A thin cover closes the gap where a UAV's two wing halves meet. It is screwed down and comes off whenever the wing is taken apart. Please design the block inside each wing that takes its front screw.

Datum: the face of the wing's end rib that looks toward the tip, the leading edge and the flat underside. The M3 screw stands 22 mm from the rib and 54 mm behind the leading edge, square to the upper surface, which slopes up aft by about 10° there. That surface is 30.5 mm high. Both skins are 0.6 mm thick, and the lower one's inside is at 0.9 mm. The block may be bonded to rib and skins. The next rib is 60 mm away, and a spar tube begins 91 mm behind the leading edge.

The cover is 0.8 mm thick and the screw 5 mm long. Suction pulls with about 5 N per screw. Forty blocks a year.

Five newtons is almost nothing; the thread has to survive being undone after every job. So the screw goes into a heat-set M3 insert, 4 mm long, in a boss of 8 mm diameter. The hole runs on to 7.5 mm deep, so the screw's tip never bottoms.

Sintered nylon suits a sloping boss between two curved skins, and forty a year would not pay for a mould. The boss rises through the upper skin to its outer face. The cover is then clamped on nylon and doesn't crush the plywood.

The rest is an H seen from above: a 1.4 mm web along the span, and a 1.5 mm wall, 16 mm long, at each end. One wall is bonded to the rib. Web and walls reach from skin to skin, so the block props them apart at the screw with very little material. It is 44 mm wide, which puts the screw in its middle.

The part in CadQuery (millimetres):

```python
"""Cover block. x = 0 in its middle, 22 mm from the rib; y runs aft from the leading edge, z up from the flat underside."""

import math
import cadquery as cq

SKIN = 0.6
GLUE = 0.1
UPPER = ((27, 24.5), (54, 31), (90, 34.5))
LOWER = ((9, 4), (45, 0), (320, 0))
UPPER_RADIUS, LOWER_RADIUS = 200, 450
BLOCK_WIDTH = 44
COVER_SCREW_S, INSERT_BOSS = 54, 8


def skin_arc(line, radius, stations, inset=SKIN + GLUE):
    """Points at these stations on the inside of a skin, where it rounds the line's middle corner."""
    before, corner, after = [cq.Vector(*p) for p in line]
    back, on = (before - corner).normalized(), (after - corner).normalized()
    half = back.getAngle(on) / 2
    centre = corner + (back + on).normalized() * (radius / math.sin(half))
    side = math.copysign(1, corner.y - centre.y)
    return [(y, centre.y + side * math.sqrt((radius - inset) ** 2 - (y - centre.x) ** 2)) for y in stations]


def on_wing():
    """The plane on the wing's upper face at the cover screw, square to it; its Z points out of the wing."""
    (y0, z0), (y1, z1), (y2, z2) = UPPER
    fore, aft = (z1 - z0) / (y1 - y0), (z2 - z1) / (y2 - y1)
    ease = UPPER_RADIUS * math.tan((math.atan(fore) - math.atan(aft)) / 2)
    return cq.Plane(
        origin=(0, y1, z1 - (fore - aft) * ease / 4),
        xDir=(1, 0, 0),
        normal=(0, -(fore + aft) / 2, 1),
    )


s = COVER_SCREW_S
upper = skin_arc(UPPER, UPPER_RADIUS, (s - 8, s, s + 8))
lower = skin_arc(LOWER, LOWER_RADIUS, (s - 8, s, s + 8))

part = (
    cq.Workplane("YZ")
    .moveTo(*lower[0])
    .threePointArc(lower[1], lower[2])
    .lineTo(*upper[2])
    .threePointArc(upper[1], upper[0])
    .close()
    .extrude(BLOCK_WIDTH / 2, both=True)
)
pockets = (
    cq.Workplane("XY", origin=(0, s, 14))
    .pushPoints([(0, -6.2), (0, 6.2)])
    .box(BLOCK_WIDTH - 3, 11, 50)
)
part = part.cut(pockets)

# A boss up to the wing's upper face for one of the centre cover's inserts
top = cq.Workplane(on_wing()).workplane(offset=-GLUE / 2).plane
part = (
    part.union(cq.Workplane(top).circle(INSERT_BOSS / 2).extrude(-9))
    .cut(cq.Workplane(top).circle(2).extrude(-4))
    .cut(cq.Workplane(top).circle(1.7).extrude(-7.5))
)

result = part
```
